Design the left leg and foot of a 150 g walking toy. Sizes are in mm: out from the middle, forward from the body's seam, up from the floor.
- A Ø3 crank pin, 13.5 to 15.9 out, circles at radius 3.2 round an axis 7.9 forward, 70.7 up. It carries the leg.
- A fixed Ø2.5 pin, 7.9 forward, 41 up, ends 24.5 out. A Ø5 sleeve round it ends 21.5 out. It guides the leg.
- The leg rocks an arm lever: slot 3.3 wide, 16.9 to 18.9 out, 6.2 to 19.8 from an axis on the seam, 85 up.
- Body opening: 8.3 to 23.4 out, 19 forward to 13 back, from 33 up.
- The motor, from 37.6 up, reaches 8.8 out, its screw heads 10.6 and its cranks 13.5. Its Ø4 winding arbor runs on outward, on the seam, 58 up.
- A lug on the motor, which guides the mouth rod, reaches 13 out, 80.5 to 83 up.
- The mirrored right leg moves half a turn behind.
- The toy balances on this foot alone.
- Load: 110 N under the crank pin; 850 mm drop.
- 100,000 a year.

To balance on one foot, the foot must reach past the toy's middle, where the other foot also passes. Two prongs, 3.4 mm wide at toe and heel, reach 13.3 mm across. At toe and heel the arch is cut away on its inner side, so that the other foot's prongs can pass; its middle stays under the leg. Bevelled undersides help the prongs of both feet slip past each other.

Leg and foot are one ABS moulding, a channel open inward. A rib in the arch and a gusset in the channel stiffen that open side.

On top, a 2 mm plate holds the crank pin in a Ø3.2 eye: 110 / (3 × 2) = 18 MPa. The plate is 0.7 mm thinner higher up, to clear the lug. A vertical slot 2.7 mm wide in the outer wall rides on the fixed pin, so the crank lifts and swings the foot. The wall runs 0.2 mm from the sleeve, which limits sideways roll.

A Ø3 peg, 13 mm forward, works the arm lever. The foot is 64.5 mm long.

CAD program (CadQuery, mm):

```python
"""Left leg."""

import math
import cadquery as cq

wall = 1.2
draft = 1
shoulder_z = 85
leg_x, leg_y, leg_top = (8.8, 22.9), (-17, 11), 46
foot_half, toe_y, heel_y, sole_t = 39.5, -40.5, 24, 3
arch_side_view = [(-38.4, -4), (22.4, -4), (17, 15.8, 6), (-6, 20.2, 80), (-36.3, 13.6, 4)]
arch_x, arch_lean, arch_corner, arch_open_x = 37.8, 16, 3.2, 24.4
arch_opening = [(arch_open_x, -28.5), (leg_x[0], -19), (leg_x[0], 12), (arch_open_x, 13)]
prong_w, prong_tip_x = 3.4, -13.3  # one at the toe and one at the heel
prong_bevel, prong_bevel_x = 1.2, 12  # from here inward the prongs of the two feet slip past each other
tread_y, tread_x, tread_t, tread_corner = (-20, 2), 3.5, 2, 4
sole_corner, heel_web_z = 2.5, (11, 19)
arch_rib_y, arch_rib_t, arch_rib = -17.5, 1.5, [(8, 16), (30.5, 9, 3), (33, 0.5), (foot_half, 0.5), (foot_half, 19), (8, 19)]
leg_gusset_y, leg_gusset_t, leg_gusset = -3.8, 1.1, [(13, 44), (20.9, 28.5), (leg_x[1], 28), (leg_x[1], leg_top), (13, leg_top)]
rib_root_r = 0.4
mock_wheel_y, mock_wheel_z, mock_wheel_d, mock_wheel_proud = (-23, -7.5, 7.5), 9.3, 9, 0.3
foot_panel, foot_panel_depth = [(-33, 3.8, 1), (15, 3.8, 1), (13.2, 13.4, 3), (-6, 16.6, 76), (-32.3, 10.8, 2)], 0.25  # the mock wheels stand in it
ankle_at, ankle_d, ankle_proud = (-3, 13.5), 21, 0.7  # a mock joint on the side of the leg
key_z = 58
crank_r = 3.2
guide_z = 41
guide_d = 2.5
leg_plate_x, leg_plate_t, leg_rib_t, leg_rib_proud = 13.7, 2, 1.4, 6
leg_step_z, leg_relief = (35.5, 40.5), (0.7, 5)  # the relief clears the rod's lug: its depth, and where it starts over the eye
crank_pin_d = 3
arm_peg_d, arm_peg_y, arm_peg_past = 3, -13, 0.4
fork_x = 16.9
fork_t = 2
module = 0.5
main_teeth = 48
pinion_teeth = 12
train_angles = (122, 55, 112, 3)  # from each shaft to the next
main_closer = 0.05  # the crank's gear is set this much closer to the arbor's, as the motor's spring pushes the two apart within their play


def polar(centre, radius, angle):
    return centre[0] + radius * math.cos(math.radians(angle)), centre[1] + radius * math.sin(math.radians(angle))


def tan(angle):
    return math.tan(math.radians(angle))


arbor_at = (0, key_z)
crank_at = polar(arbor_at, module * (main_teeth + pinion_teeth) / 2 - main_closer, train_angles[0])


def facing(y):
    """The sketch plane (x, z) at y; it extrudes toward the front."""
    return cq.Plane.named("XZ", (0, y, 0))


def beside(x):
    """The sketch plane (y, z) at x; it extrudes toward the robot's left."""
    return cq.Plane.named("YZ", (x, 0, 0))


def level(z):
    return cq.Plane.named("XY", (0, 0, z))


def offset(plane, distance):
    """The plane moved along its normal."""
    return cq.Plane(plane.origin + plane.zDir * distance, plane.xDir, plane.zDir)


def oblong(u0, u1, v0, v1, radius=0):
    return [(u0, v0, radius), (u1, v0, radius), (u1, v1, radius), (u0, v1, radius)]


def outline(plane, corners, inset=0):
    """A sketch of straight lines with rounded corners, moved inward by inset."""
    points = [cq.Vector(*c[:2]) for c in corners]
    if sum(a.cross(b).z for a, b in zip(points, points[1:] + points[:1])) < 0:
        return outline(plane, corners[::-1], inset)
    turns = []
    for k, corner in enumerate(corners):
        come, go = (points[k] - points[k - 1]).normalized(), (points[(k + 1) % len(points)] - points[k]).normalized()
        turn = math.atan2(come.cross(go).z, come.dot(go))
        inward = cq.Vector(0, 0, 1).cross(come + go).normalized()
        at = points[k] + inward * (inset / math.cos(turn / 2))
        radius = max(corner[2] - math.copysign(1, turn) * inset, 0) if len(corner) > 2 and corner[2] else 0
        reach = radius * abs(math.tan(turn / 2))
        turns.append((at - come * reach, at + inward * math.copysign(radius / math.cos(turn / 2) - radius, turn), at + go * reach))
    sketch = cq.Workplane(plane).moveTo(turns[0][0].x, turns[0][0].y)
    for (start, middle, end), following in zip(turns, turns[1:] + turns[:1]):
        if (end - start).Length > 1e-6:
            sketch = sketch.threePointArc((middle.x, middle.y), (end.x, end.y))
        if (following[0] - end).Length > 1e-6:
            sketch = sketch.lineTo(following[0].x, following[0].y)
    return sketch.close()


def loft(sketches):
    """A ruled loft through the sketches."""
    return cq.Workplane(obj=cq.Solid.makeLoft([s.val() for s in sketches], True))


def drafted(plane, corners, depth, angle=draft, inset=0):
    """A drafted extrusion."""
    return loft([outline(plane, corners, inset), outline(offset(plane, depth), corners, inset + abs(depth) * tan(angle))])


def disc(plane, at, d):
    return cq.Workplane(plane).moveTo(*at).circle(d / 2)


def cone(plane, at, d, depth, angle=draft):
    """A drafted pin or hole."""
    return loft([disc(plane, at, d), disc(offset(plane, depth), at, d - 2 * abs(depth) * tan(angle))])


def half_space(plane, depth=200):
    """All that lies above the plane, or below it with a negative depth."""
    return cq.Workplane(plane).rect(300, 300).extrude(depth)


def slanted_end(x, z, lean):
    """The plane through (x, z) that leans inward as it rises."""
    return cq.Plane((x, 0, z), (0, 1, 0), (1, 0, tan(lean)))


def rounded_half(side_view, end, corner, inset=0, start=0):
    """A side view drawn out along x with draft, ended by a plane and rounded there."""
    form = drafted(beside(start), side_view, 45 - start, inset=inset).intersect(half_space(offset(end, -inset), -200))
    return form.faces(">X").edges("not <Z").fillet(corner - inset)


def leg_form(inset=0):
    """The arch of the foot and the channel of the leg; with an inset, the room in them."""
    arch = rounded_half(arch_side_view, slanted_end(arch_x, 0, arch_lean), arch_corner, inset, leg_x[0])
    channel = [(leg_y[0], 10), (leg_y[1], 10), (leg_y[1], leg_top, 3), (leg_y[0], leg_top, 3)]
    return arch.union(drafted(beside(leg_x[0]), channel, leg_x[1] - leg_x[0] - inset, inset=inset))


def foot_opening():
    """The plan of what is cut from the inner side of the arch, so that the other foot's prongs can pass."""
    return [(-40, -70), (arch_open_x, -70), *arch_opening, (arch_open_x, 70), (-40, 70)]


def leg_step():
    """What is cut from the top of the channel, to clear the motor."""
    return outline(facing(70), [(0, leg_step_z[0]), (leg_x[0], leg_step_z[0]), (leg_plate_x, leg_step_z[1]), (leg_plate_x, 120), (0, 120)]).extrude(140)


def leg_top_relief():
    """What is cut from the inner face of the leg's plate, to clear the lug of the mouth rod."""
    x, z = leg_plate_x + leg_relief[0], crank_at[1] - crank_r + leg_relief[1]
    return outline(facing(70), [(leg_plate_x, z - 2), (x, z), (x, 120), (leg_plate_x, 120)]).extrude(140)


def prong_section(x, y, half, height, radius, bevel):
    """Flat below and rounded above; the outer edge is bevelled underneath, and the inner flank leans away by half as much."""
    corners = [(-half, 0), (half - bevel, 0), (half, bevel), (half - 0.1, height, radius), (bevel / 2 - half, height, radius)]
    return outline(beside(x), [(y + math.copysign(1, y) * u, *rest) for u, *rest in corners])


def seam(body, *parts):
    """The edges of the body along which its parts meet."""
    own = cq.Compound.makeCompound([e for part in parts for e in part.edges().vals()])
    return body.edges().filter(lambda e: own.distance(cq.Vertex.makeVertex(*e.positionAt(0.5).toTuple())) > 1e-3)


crank_y, pin_z = crank_at[0], crank_at[1] - crank_r
peg_z = shoulder_z - crank_r
side = slanted_end(arch_x, 0, arch_lean)
mid_wall = leg_form(wall / 2)

leg = leg_form().intersect(half_space(level(0)))

# rim of the sole
sole = (
    drafted(beside(arch_open_x), [(toe_y, -1), (heel_y, -1), (heel_y, sole_t, 1.4), (toe_y, sole_t, 1.4)], foot_half - arch_open_x, 0.6)
    .intersect(outline(facing(40), [(0, 0), (foot_half, 0), (foot_half - 0.2, 1.6, 1), (foot_half - 2, sole_t + 0.1), (0, sole_t + 0.1)]).extrude(90))
    .intersect(outline(level(0), [(0, toe_y - 0.1), (foot_half + 0.1, toe_y - 0.1, sole_corner), (foot_half + 0.1, heel_y + 0.1, sole_corner), (0, heel_y + 0.1)]).extrude(2 * sole_t))
)
leg = leg.union(sole)

# a sunk panel with three mock wheels, and a mock ankle
leg = leg.cut(drafted(offset(side, 0.1), foot_panel, -foot_panel_depth - 0.1, 30))
mock_wheels = (
    cq.Workplane(offset(side, -foot_panel_depth))
    .pushPoints([(y, mock_wheel_z) for y in mock_wheel_y])
    .circle(mock_wheel_d / 2)
    .extrude(foot_panel_depth + mock_wheel_proud, taper=25)
)
leg = leg.union(mock_wheels)
ankle = cone(beside(leg_x[1] - 0.1), ankle_at, ankle_d, ankle_proud + 0.1, 20).intersect(half_space(level(ankle_at[1])))
leg = leg.union(ankle)

room = leg_form(wall).intersect(
    outline(facing(40), [(0, -5), (arch_open_x, -5), (arch_open_x, wall), (45, wall + 0.3), (45, 60), (0, 60)]).extrude(90)
)
leg = leg.cut(room).cut(outline(level(-1), foot_opening()).extrude(30))

# the back of the leg goes on down inside the arch
web = drafted(beside(arch_x), oblong(leg_y[1] - wall - 0.15, leg_y[1] + 0.15, *heel_web_z), leg_x[0] - arch_x, 0.55).intersect(mid_wall)
leg = leg.union(web)

# tread, and the prongs that keep the toy from falling sideways or backward
tread = drafted(
    beside(arch_x - 1.2),
    [(tread_y[0], -1), (tread_y[1], -1), (tread_y[1], tread_t + 0.3, 1), (tread_y[0], tread_t + 0.3, 1)],
    tread_x - arch_x + 1.2,
    0.6,
).intersect(outline(level(0), oblong(tread_x, 2 * foot_half, *tread_y, tread_corner)).extrude(2 * tread_t))
leg = leg.union(tread)
for y in (toe_y + prong_w / 2, heel_y - prong_w / 2):
    leg = leg.union(loft([
        prong_section(arch_open_x, y, prong_w / 2, sole_t, 1.2, 0.2),
        prong_section(prong_bevel_x, y, prong_w / 2 - 0.12, sole_t - 0.12, 1.2, prong_bevel),
        prong_section(prong_tip_x + 2.5, y, prong_w / 2 - 0.35, sole_t - 0.35, 1, prong_bevel + 0.1),
        prong_section(prong_tip_x, y, 0.9, 1, 0.4, 0.5),
    ]))

# the rib of the arch and the gusset of the channel
for y, t, root_x, corners in ((arch_rib_y, arch_rib_t, arch_x, arch_rib), (leg_gusset_y, leg_gusset_t, leg_x[1], leg_gusset)):
    stiffener = (
        drafted(beside(root_x), oblong(y - t / 2, y + t / 2, 0, leg_top), leg_x[0] - root_x, 0.55)
        .intersect(outline(facing(40), corners).extrude(90))
        .intersect(mid_wall)
    )
    leg = seam(leg.union(stiffener), leg, stiffener).fillet(rib_root_r)

# inside the torso: guide slot, crank eye and the peg that rocks the arm
leg = leg.cut(leg_step())
plate = [(crank_y - 7, leg_top - 1), (crank_y + 6, leg_top - 1), (crank_y + 2.6, leg_top + 3, 3), (crank_y + 2.6, pin_z - 5, 3), (crank_y + 4, pin_z - 2, 3), (crank_y + 4, pin_z + 4, 6), (arm_peg_y + 2.6, peg_z + 2.8, 2.2), (arm_peg_y - 2.8, peg_z + 2.8, 2.6), (crank_y - 6, pin_z, 20)]
leg = leg.union(outline(beside(leg_plate_x), plate).extrude(leg_plate_t))
leg = leg.cut(leg_top_relief())
rib = ((0, leg_rib_t, pin_z - 4), (leg_rib_proud, leg_rib_t - 0.3, leg_top + 0.5))
leg = leg.union(loft([outline(beside(leg_plate_x + leg_plate_t + x), oblong(crank_y - 1 - t / 2, crank_y - 1 + t / 2, leg_top - 0.7, top)) for x, t, top in rib]))
leg = leg.union(cone(beside(leg_plate_x + leg_plate_t), (arm_peg_y, peg_z), arm_peg_d + 0.1, fork_x + fork_t + arm_peg_past - leg_plate_x - leg_plate_t, 0.6))
leg = leg.cut(disc(beside(leg_plate_x), (crank_y, pin_z), crank_pin_d + 0.2).extrude(leg_plate_t))
guide_slot = (
    cq.Workplane(beside(leg_x[1]))
    .moveTo(crank_y, guide_z - crank_r)
    .slot2D(2 * crank_r + 0.6 + guide_d + 0.2, guide_d + 0.2, 90)
    .extrude(-wall)
)
leg = leg.cut(guide_slot)

result = leg
```
